This part joins a drone's leg, a 25 mm carbon tube, to its hip: an M4 bolt across two cheeks 44 mm apart inside, from which the tube's axis runs straight down to a skid 476 mm away. A link drives it 35 mm down that axis, running on a face 30.5 mm to one side; its screw has an 8 mm shoulder, 12 mm long, of which the link takes 3.4 mm, and an M6 × 11 thread. In a hard landing, with the leg 23° from plumb, the skid pushes up with 228 N and the link answers with 1,480 N at 55° to the leg. The tube must come out for travel, and 6,000 sockets are needed a year.

A fork, a cup and a boss in one piece suit die casting, in A380. The fork is 43.7 mm wide and turns between the cheeks on a reamed hole.

The link's 1,480 N governs the shape. On its side the fork's arm runs straight from the pivot to the boss, cored to keep the casting's wall even, and the cup tapers into the fork. I estimate 140 MPa there against a yield of 160, still to be tested. The boss is bored 8.6 mm deep for the screw's shoulder, so the shoulder takes the bending and the M6 thread only holds.

The cup grips the tube from 44 to 80 mm below the pivot. Cast draft would touch it only at one end, so the seat is bored to 25.05 mm. A 1.6 mm slit through the inner wall and an M4 screw through two ears clamp the tube. A 3.1 mm cross hole takes a bolt that locates it. With that bolt out and the screw slackened, the tube slides free.

The model, in CadQuery:

```python
"""Leg socket."""

import cadquery as cq

DEEP_DRAFT = 0.5               # deep mouldings and sockets
CAST_DRAFT = 1.5               # die castings
M4_CLEAR = 4.5
SLIT = 1.6                     # sawn through one wall of a tube clamp
LEG_D = 25
LEG_START = 44
LEG_SOCKET_END = 80
LEG_BOLT = 62
RETRACT_HALF = 22
CRANK_X = -25.5
CRANK_T = 5
LINK_PIN = 35
LINK_PIN_D = 8
SHOULDER = 3.4
LINK_BOSS, LINK_SHOULDER, LINK_THREAD = 15, 12, 11
LEG_BORE, LEG_EAR, LEG_EAR_HALF = LEG_D + 0.05, (-19, -74.5), 7          # the socket is bored and slit, and a screw through two ears on its inner side shuts it
KNEE_CORE, KNEE_FLOOR = (-3, 3, -26, -11, 2.5), -12.5                    # the fork's arm on the link's side is cored from that side
LEG_SAW, LEG_SAW_END = 50, (-34, -68)                                    # the slitting saw, and where its centre stops

LINK_FACE = CRANK_X - CRANK_T
LINK_SEAT = LINK_SHOULDER - SHOULDER


def rounded(length, width, r):
    return cq.Sketch().rect(length, width).vertices().fillet(r)


def leg_socket_casting():
    """The cup tapers into the fork, whose arm on the link's side runs straight from the pivot down to the boss"""
    half = RETRACT_HALF - 0.15
    cup = (
        cq.Workplane("XZ")
        .polyline([(0, -16), (5, -16), (14.6, -30), (14.6, -71), (16, -72),
                   (16, 0.6 - LEG_SOCKET_END), (15.4, -LEG_SOCKET_END), (0, -LEG_SOCKET_END)])
        .close()
        .revolve(360, (0, 0, 0), (0, 1, 0))
        .edges("%CIRCLE").edges(">>Z[-2]").fillet(3)
    )

    fork_outline = (
        cq.Sketch()
        .polygon([(12, -34), (half, -8), (half, 6), (half - 7, 6), (half - 7, -6), (6, -13),
                  (-6, -13), (7 - half, -6), (7 - half, 6), (-half, 6), (-half, -LINK_PIN), (12, -34)])
        .vertices(">>Y[4]").fillet(3).reset()
        .vertices(">>Y[3]").fillet(6).reset()
        .vertices(">>Y[2]").fillet(4).reset()
    )
    # drafted both ways from the parting plane
    fork = cq.Workplane("XZ").placeSketch(fork_outline).extrude(6, taper=CAST_DRAFT)
    body = cup.union(fork).union(fork.mirror("XZ"))

    # the other knee is webbed
    web_outline = (
        cq.Sketch()
        .polygon([(12, -11.5), (12, -27), (19, -6.5), (12, -11.5)])
        .vertices().fillet(1.2)
    )
    web = (
        cq.Workplane("XZ").workplane(offset=-7)
        .placeSketch(web_outline)
        .extrude(4.5, taper=CAST_DRAFT)
    )
    body = body.cut(web).cut(web.mirror("XZ"))

    boss = (
        cq.Workplane("YZ", origin=(LINK_FACE, 0, -LINK_PIN))
        .circle(LINK_BOSS / 2)
        .extrude(-8 - LINK_FACE)
    )
    ear_start = LEG_D / 2 - 2
    ears = (
        cq.Workplane("XZ", origin=(0, -ear_start, LEG_EAR[1]))
        .placeSketch(rounded(2 * LEG_EAR_HALF + 0.1, 9.6, 1))
        .extrude(4.5 - LEG_EAR[0] - ear_start, taper=DEEP_DRAFT)
    )
    body = body.union(boss).union(ears)

    slot_core = (
        cq.Workplane("XY", origin=(0, 0, -33))
        .placeSketch(rounded(19, 5, 2))
        .extrude(22, taper=DEEP_DRAFT)
    )
    socket_core = (
        cq.Workplane("XZ")
        .polyline([(0, -20), (2, -20), (10.6, -32.5), (11, -LEG_START), (LEG_D / 2 - 0.8, -LEG_START),
                   (LEG_D / 2 - 0.45, -LEG_SOCKET_END - 1), (0, -LEG_SOCKET_END - 1)])
        .close()
        .revolve(360, (0, 0, 0), (0, 1, 0))
    )
    boss_core = (
        cq.Workplane("YZ", origin=(LINK_FACE - 1, 0, -LINK_PIN))
        .circle(4.5 / 2)
        .extrude(-15 - (LINK_FACE - 1), taper=DEEP_DRAFT)
    )
    y0, y1, z0, z1, r = KNEE_CORE
    knee_core = (
        cq.Workplane("YZ", origin=(LINK_FACE - 1, (y0 + y1) / 2, (z0 + z1) / 2))
        .placeSketch(rounded(y1 - y0, z1 - z0, r))
        .extrude(KNEE_FLOOR - (LINK_FACE - 1), taper=2 * CAST_DRAFT)
    )
    return body.cut(slot_core).cut(socket_core).cut(boss_core).cut(knee_core)


def make_leg_socket():
    y, z = LEG_SAW_END
    bore = (
        cq.Workplane("XY", origin=(0, 0, -LEG_SOCKET_END))
        .circle(LEG_BORE / 2)
        .extrude(LEG_SOCKET_END - LEG_START)
    )
    seat = (
        cq.Workplane("YZ", origin=(LINK_FACE, 0, -LINK_PIN))
        .circle((LINK_PIN_D + 0.01) / 2)
        .extrude(LINK_SEAT)
    )
    slit = (
        cq.Workplane("YZ", origin=(-SLIT / 2, y, z - 0.75 * LEG_SAW))
        .slot2D(2.5 * LEG_SAW, LEG_SAW, 90)
        .extrude(SLIT)
    )

    # M6 thread for the link pin, with the drill's 118 degree point
    thread = LINK_THREAD + 4
    link_tap = (
        cq.Workplane("XY", origin=(LINK_FACE + LINK_SEAT, 0, -LINK_PIN))
        .polyline([(0, 0), (0, 3), (thread, 3), (thread, 2.5), (thread + 4, 2.5), (thread + 5.5, 0)])
        .close()
        .revolve(360, (0, 0, 0), (1, 0, 0))
    )

    # pivot, leg bolt and clamp screw
    cross_holes = (
        cq.Workplane("YZ", origin=(-RETRACT_HALF - 1, 0, 0))
        .circle(4.1 / 2)
        .moveTo(0, -LEG_BOLT).circle(3.1 / 2)
        .moveTo(*LEG_EAR).circle(M4_CLEAR / 2)
        .extrude(2 * RETRACT_HALF + 2)
    )
    return leg_socket_casting().cut(bore).cut(seat).cut(slit).cut(link_tap).cut(cross_holes)


result = make_leg_socket()
```
